The moving jaw of a pneumatic clamp needs a face to carry its two grip pads, hanging from a horizontal steel jaw plate 264 mm wide. Taking the middle between the pads as origin, they are centred at y = ±90, measure 76 wide, 52 high and 12 thick, and are held by M5 screws on a 48 x 32 mm pattern that reach 10 mm past them; the jaw plate's underside is 36 mm above the pads' centre line. Each pad presses on the work with 495 N. The clamp works in welding spatter, worn pads are changed from the front, and ten machines are built a year.

Both pads need one common flat face, so a single bar carries them rather than two separate lugs. I laser-cut it from 12 mm S235, 244 x 62 mm, and weld its upper edge under the jaw plate.

The height is the pads' 52 mm plus 10 mm above them, which keeps them clear of the weld. Below, bar and pads end level, so nothing hangs lower than the grip.

The two pads together push with 990 N, 36 mm below the weld. That is 36 N m on a section 244 x 12 mm, or 6 MPa. The thickness is there for the threads: eight M5 holes tapped right through take the screws' full 10 mm. The pads come off from the front with a hex key, and no nuts are needed behind.

The bar is 6 mm shorter than the pads at each end.

CAD program (build123d, mm):

```python
"""Jaw bar, drawn lying flat. x runs along it and is the brief's y; y counts upward from the middle of the pads, which sit on the face z = 12."""

from build123d import *

JAW_T = 12
JAW_BAR_W = 244
JAW_BAR_H = 62
PAD, PAD_Y, PAD_PITCH = (76, 52, 12), 90, (48, 32)
HIGH = (Align.CENTER, Align.CENTER, Align.MAX)
CORNER = (Align.MIN,) * 3
BOTH = (-1, 1)


def grid(across, along):
    return [(sx * across / 2, sy * along / 2) for sx in BOTH for sy in BOTH]


def on(z, points):
    return [(x, y, z) for x, y in points]


def brick(x0, x1, y0, y1, z0, z1, mode=Mode.ADD):
    with Locations((min(x0, x1), min(y0, y1), min(z0, z1))):
        Box(abs(x1 - x0), abs(y1 - y0), abs(z1 - z0), align=CORNER, mode=mode)


def holes(places, d, depth):
    with Locations(*places):
        Cylinder(d / 2, depth, align=HIGH, mode=Mode.SUBTRACT)


PAD_SCREWS = [(s * PAD_Y + dy, dz) for s in BOTH for dy, dz in grid(*PAD_PITCH)]

with BuildPart() as bar:
    brick(-JAW_BAR_W / 2, JAW_BAR_W / 2, -PAD[1] / 2, JAW_BAR_H - PAD[1] / 2, 0, JAW_T)
    holes(on(JAW_T, PAD_SCREWS), 5, JAW_T)

result = bar.part
```
